Between the input and output gears of a 196 N m nutrunner we need an intermediate gear that passes the torque on at 1:1.

Its neighbours are two 17-tooth spur gears, module 2, 25° pressure angle, 48 mm face, whose axes lie 34 mm to either side in one line. At full torque each pushes with 11.5 kN at the pitch circle, both in the same direction. That lasts about a second per tightening, over a fraction of a turn; before it the gear runs at up to 222 rpm. Both happen in either sense.

The gear turns in two full-complement needle bearings, 20 mm inside the needles and 16 mm wide, which have no inner rings. Hard wear plates 48.9 mm apart, with 21.4 mm holes for its journals, limit it endways. Each bearing starts 1 mm behind its plate's rubbing face, and the blind one of the two bearing holes ends 17 mm behind that face. Everything runs in grease. Plan for 200 a year.

Two tooth forces of 11.5 kN add up, so each journal carries 11.5 kN, and needles run directly on it. That calls for a hard skin over a tough core: 16MnCr5, turned, hobbed and carburised, with only the journals ground.

- **Teeth:** 17 of module 2, thinned for backlash, over the full 48 mm face. Flank stress is about 1,520 MPa, high but brief; half the face would raise it by √2.
- **Journals:** 19.995 mm, 16.6 mm long, which ends 0.55 mm short of the blind hole's floor. The bearing's middle is 9.15 mm from the shoulder, so bending is 11,500 x 9.15 / 785 = 134 MPa. A 0.6 mm root radius eases the corner.
- **Hubs:** a 28.4 mm collar stands 0.3 mm proud at each end, so a plain ring rubs on the wear plate and not the tooth ends. Over the hubs it measures 48.6 mm, leaving 0.15 mm of play per side.

The body is solid, since nothing passes through it. Hobbing and grinding hold it between centres, though, and plain ends would leave nothing to grind both journals true to each other from. So each end has a 60° centre hole, 2.5 mm with a 5.3 mm mouth and 5.5 mm deep. It stops 11.1 mm short of the shoulder, where the bending peaks.

The part in build123d (millimetres):

```python
"""Idler. Its z runs along the axis from the end of one journal; the hubs' rubbing faces are at 16.6 and 65.2."""

import math
from collections import namedtuple
from build123d import *

RACE_FIT = 0.005  # off a journal that needles run on: h5
EDGE = 0.3
ROOT_R = 0.6  # at the shoulders of the pieces that carry torque
NECK_D, NECK_R = 16.5, 1  # NECK_R is how far the gaps are cut past the tooth ends; this gear has no neck, so NECK_D changes nothing
Gear = namedtuple("Gear", "module teeth shift backlash angle addendum dedendum", defaults=(20, 1, 1.25))
OFFSET_GEAR = Gear(2, 17, 0, 0.1, 25)  # 1520 MPa on the flanks at full torque, which lasts a fraction of a turn in each tightening


def tip_d(gear):
    return round(gear.module * (gear.teeth + 2 * gear.addendum + 2 * gear.shift), 2)


def polar(radius, degrees):
    return radius * math.cos(math.radians(degrees)), radius * math.sin(math.radians(degrees))


HK2016 = (20, 26, 16)  # bore, outside, width; the full-complement HN2016 used here has the same sizes
GEAR_FACE = 48
GEAR_HUB = (28.4, 0.3, 0)
SHAFT_D = HK2016[0]
IDLER_JOURNAL_L = 16.6
IDLER_TEETH_Z = IDLER_JOURNAL_L + GEAR_HUB[1]
GEAR_RIM = [GEAR_HUB, (tip_d(OFFSET_GEAR), GEAR_FACE), GEAR_HUB]
IDLER_OUT = [(SHAFT_D - RACE_FIT, IDLER_JOURNAL_L), *GEAR_RIM, (SHAFT_D - RACE_FIT, IDLER_JOURNAL_L)]
CENTRE_HOLE = (2.5, 5.3, 5.5)  # bore, mouth, depth; hobbing and grinding hold the gear by these


def length(steps):
    return sum(step[1] for step in steps)


def corners(steps, inside=False):
    """The (radius, z) corners of a stepped outside or bore, with a chamfer on each outer edge."""
    way, points, z = -1 if inside else 1, [], 0
    for k, (d, run, *own) in enumerate(steps):
        for near, end, along in ((k - 1, z, 1), (k + 1, z + run, -1)):
            rise = way * (d - steps[near][0]) / 2 if 0 <= near < len(steps) else d
            edge = min(own[0] if own else EDGE, rise)
            bevel = [(d / 2 - way * edge, end), (d / 2, end + along * edge)][::along] if edge > 0 else [(d / 2, end)]
            points += [(round(r, 4), round(h, 4)) for r, h in bevel]
        z += run
    return [p for k, p in enumerate(points) if k == 0 or p != points[k - 1]]


def root_radius(r):
    return NECK_R if r == NECK_D / 2 else ROOT_R


def roots(points, inside=False):
    """Which corners are hollow right angles with room for the root radius."""
    way, found = -1 if inside else 1, []
    for k, (a, b, c) in enumerate(zip(points, points[1:], points[2:]), 1):
        hollow = a[0] == b[0] and b[1] == c[1] and way * (c[0] - b[0]) > 0 or a[1] == b[1] and b[0] == c[0] and way * (a[0] - b[0]) > 0
        if hollow and min(math.dist(a, b), math.dist(b, c)) > root_radius(b[0]) + 0.05 and max(abs(a[1] - b[1]), abs(b[1] - c[1])) > 3 * ROOT_R:
            found.append(k)
    return found


def half_section(steps, inside=False, z=0, blind=False, radii=False):
    """The half section that is revolved for a stepped outside or bore."""
    points = corners(steps, inside)
    if blind:
        points = points[:-2] + [(steps[-1][0] / 2, length(steps))]
    section = ring_section([(r, z + h) for r, h in [(0, 0), *points, (0, points[-1][1])]])
    for r, h in [points[k] for k in roots(points, inside) if radii]:
        section = section.fillet_2d(root_radius(r), section.vertices().sort_by_distance((r, 0, z + h))[:1])
    return section


def ring_section(points):
    return Face(Wire.make_polygon([(r, 0, z) for r, z in points]))


def half_tooth(gear, r):
    """Half the angle, in degrees, that an involute tooth takes up at radius r."""
    alpha = math.radians(gear.angle)
    roll = math.acos(min(1, gear.module * gear.teeth / 2 * math.cos(alpha) / r))
    at_pitch = (math.pi / 2 + 2 * gear.shift * math.tan(alpha) - gear.backlash / gear.module) / gear.teeth
    return math.degrees(at_pitch + math.tan(alpha) - alpha - math.tan(roll) + roll)


def tooth_gaps(gear):
    """The gaps that the hob cuts; a tooth stands on +x."""
    root, top = tip_d(gear) / 2 - (gear.addendum + gear.dedendum) * gear.module, tip_d(gear) / 2 + 0.1 * gear.module
    base = max(root, gear.module * gear.teeth / 2 * math.cos(math.radians(gear.angle)))
    pitch = 360 / gear.teeth
    radii = [base + (top - base) * (k / 5) ** 1.5 for k in range(6)]
    left, right = ([polar(r, pitch / 2 + side * (pitch / 2 - half_tooth(gear, r))) for r in radii] for side in (-1, 1))
    foot = [polar(root, pitch / 2 + side * (pitch / 2 - half_tooth(gear, root))) for side in (-1, 0, 1)]
    with BuildSketch() as gap:
        with BuildLine():
            Spline(left)
            Polyline(left[-1], polar(top + gear.module, pitch / 2), right[-1])
            Spline(right)
            ThreePointArc(foot)
            if base > root:
                Line(foot[0], left[0])
                Line(foot[2], right[0])
        make_face()
    return Sketch([gap.face().rotate(Axis.Z, k * pitch) for k in range(gear.teeth)])


def cut_teeth(gear, z, face, turn=0):
    """The gaps run on 1 mm past each end of the teeth, clear of the hubs."""
    extrude(tooth_gaps(gear).moved(Pos(0, 0, z - NECK_R) * Rot(0, 0, turn)), face + 2 * NECK_R, dir=(0, 0, 1), mode=Mode.SUBTRACT)


with BuildPart() as gear:
    revolve(half_section(IDLER_OUT, radii=True), Axis.Z)
    cut_teeth(OFFSET_GEAR, IDLER_TEETH_Z, GEAR_FACE)
    with Locations([Pos(0, 0, length(IDLER_OUT)), Rot(180, 0, 0)]):  # one in each end
        CounterSinkHole(CENTRE_HOLE[0] / 2, CENTRE_HOLE[1] / 2, CENTRE_HOLE[2], counter_sink_angle=60)

result = gear.part
```
